Two sliding square rods lie in open channels in an aluminium housing. This part closes the channels from above and holds the upper halves of the rod guides. Datum: the housing's front face (X), centreline (Y) and the deck on which the part rests.

- Deck: 38.9 mm long, 45.2 mm wide. Room for this part above it: 6 mm.
- Guide liners: 12.35 mm wide, centred at Y ±9.45, standing 1.375 mm above the deck. Each has a peg 5.08 mm across and 2.5 mm long at X 11.4.
- A locking pin slides in a slot 5.1 mm wide at X 25.5, across a centre rib 6.55 mm wide. The pin's top lies 1.85 mm below the deck and must not lift.
- Tapped 4-40 holes at X 3.7 and 35.0, Y ±18.65.
- Track screws (#6) at X 12.7 and 3/32 in roll pins at X 25.4, both at Y ±18.65, go in from above through this part. The screws' heads bear on its top.
- Load: 101 N sideways on one guide, shared between housing and this part.
- 1,000 a year.

The part must back the liners over their full length and keep the locking pin down. I mill it from 6061-T6 flat bar in two set-ups and anodise it.

It is 5.4 mm thick. Grooves 1.375 mm deep take the liners, and 5.0 mm holes grip their pegs. Each hole goes 2.7 mm deeper than its groove, which leaves 1.3 mm of metal above it.

A tongue 5.0 mm wide and 1.75 mm high enters the pin's slot. It leaves the pin 0.1 mm of play in height and also locates the cover along X. The liners, which sit partly in the housing's channels, locate it along Y, so no dowels are needed. At 5.6 mm long it stays within the centre rib.

Counterbores 3.3 mm deep sink the 4-40 heads and leave 2.1 mm under them. The holes for track screws and roll pins are all 4.0 mm, so the roll pins pass freely and locate only in the housing.

The part in build123d (millimetres):

```python
"""Cover. Underside on z = 0."""

from build123d import *

HEIGHT = 22.2
EDGE = 0.2  # break on outside edges and hole mouths
LEAD = 0.3  # lead-in on pockets, spigots and shaft ends
SIDES = (1, -1)  # rod A, rod B
ROD_PITCH, AXIS_Z = 18.9, 12.0
ROW_PITCH = 37.3
MOUNT_X, MOUNT_D = 12.7, 4.0
DOWEL_X = 25.4
CLEAR_D, CBORE_D, CBORE_DEPTH = 3.2, 5.6, 3.3
COVER_L, COVER_W, COVER_T = 38.7, 45.0, 5.4
DECK = HEIGHT - COVER_T
COVER_SCREW_X = (3.7, 35.0)
SHANK = 9.2
LINER_X, LINER_L, LINER_T = 0.2, 22.4, 1.5
GUIDE_PLAY = 0.15  # 0.11 once rod and channel are coated, with room for the liners to grow when hot
PEG_HOLE = 5.0
PEG_DEPTH = 2.7
GROOVE_LEAD_L = 21.0
LEAD_R = 0.5
GUIDE = SHANK + GUIDE_PLAY
CHANNEL = GUIDE + 2 * LINER_T
PEG_X = LINER_X + LINER_L / 2
COVER_GROOVE = AXIS_Z + CHANNEL / 2 - DECK
PIN_X = 25.5
PIN_W = 5.0
PIN_H = 6.0
PIN_PLAY = 0.1
PIN_FLOOR = AXIS_Z - (PIN_H + PIN_PLAY) / 2
TONGUE_W, TONGUE_L = PIN_W, 5.6
TONGUE_H = DECK - PIN_FLOOR - PIN_H - PIN_PLAY
ROD_Y = [side * ROD_PITCH / 2 for side in SIDES]
ROW_Y = [side * ROW_PITCH / 2 for side in SIDES]
COVER_SCREWS = [(x, y) for x in COVER_SCREW_X for y in ROW_Y]


def turned(outline):
    """A solid of revolution about Z from (radius, z) corners."""
    with BuildPart(mode=Mode.PRIVATE) as solid:
        with BuildSketch(Plane.XZ):
            Polygon(*outline, align=None)
        revolve(axis=Axis.Z)
    return solid.part


def bored(d, depth, mouth):
    """The room of a blind hole with a flat floor and a chamfered mouth, down from z = 0."""
    return turned([(0, 0), (0, -depth), (d / 2, -depth), (d / 2, -mouth), (d / 2 + mouth, 0)])


def through(d, length):
    """The room of a through hole with both mouths chamfered, down from z = 0."""
    return turned([(0, 0), (0, -length), (d / 2 + EDGE, -length), (d / 2, EDGE - length), (d / 2, -EDGE), (d / 2 + EDGE, 0)])


def counterbored(length):
    """The room of a cap screw in a plate, down from z = 0."""
    r, big = CLEAR_D / 2, CBORE_D / 2
    return turned([(0, 0), (0, -length), (r + EDGE, -length), (r, EDGE - length), (r, -CBORE_DEPTH), (big, -CBORE_DEPTH), (big, -EDGE / 2), (big + EDGE / 2, 0)])


def lead_in(length, width):
    """The room of the chamfer round an opening of that size, down from z = 0."""
    with BuildPart(mode=Mode.PRIVATE) as room:
        with BuildSketch():
            RectangleRounded(length + 2 * LEAD, width + 2 * LEAD, LEAD_R + LEAD)
        with BuildSketch(Plane.XY.offset(-LEAD)):
            RectangleRounded(length, width, LEAD_R)
        loft()
    return room.part


def level(part, z):
    return part.edges().filter_by(Plane.XY).filter_by_position(Axis.Z, z - 1e-3, z + 1e-3)


with BuildPart() as cover:
    with BuildSketch() as plan:
        Rectangle(COVER_L, COVER_W, align=(Align.MIN, Align.CENTER))
        chamfer(plan.vertices(), EDGE)
    extrude(amount=COVER_T)
    chamfer(level(cover, 0) + level(cover, COVER_T), EDGE)
    # Grooves over the rod channels, with the holes for the liners' pegs
    with BuildSketch():
        with Locations([(0, y) for y in ROD_Y]):
            Rectangle(COVER_L, CHANNEL, align=(Align.MIN, Align.CENTER))
    extrude(amount=COVER_GROOVE, mode=Mode.SUBTRACT)
    with Locations([Pos(0, y) * Rot(180, 0, 0) for y in ROD_Y]):
        add(lead_in(2 * GROOVE_LEAD_L, CHANNEL), mode=Mode.SUBTRACT)
    with Locations([Pos(PEG_X, y, COVER_GROOVE) * Rot(180, 0, 0) for y in ROD_Y]):
        add(bored(PEG_HOLE, PEG_DEPTH, LEAD), mode=Mode.SUBTRACT)
    # The tongue shuts the pin's slot and keys the cover to the body
    with BuildSketch():
        with Locations((PIN_X, 0)):
            Rectangle(TONGUE_W, TONGUE_L)
    extrude(amount=-TONGUE_H)
    chamfer(level(cover, -TONGUE_H), LEAD)
    with Locations([(x, y, COVER_T) for x, y in COVER_SCREWS]):
        add(counterbored(COVER_T), mode=Mode.SUBTRACT)
    with Locations([(x, y, COVER_T) for x in (MOUNT_X, DOWEL_X) for y in ROW_Y]):
        add(through(MOUNT_D, COVER_T), mode=Mode.SUBTRACT)

result = cover.part
```
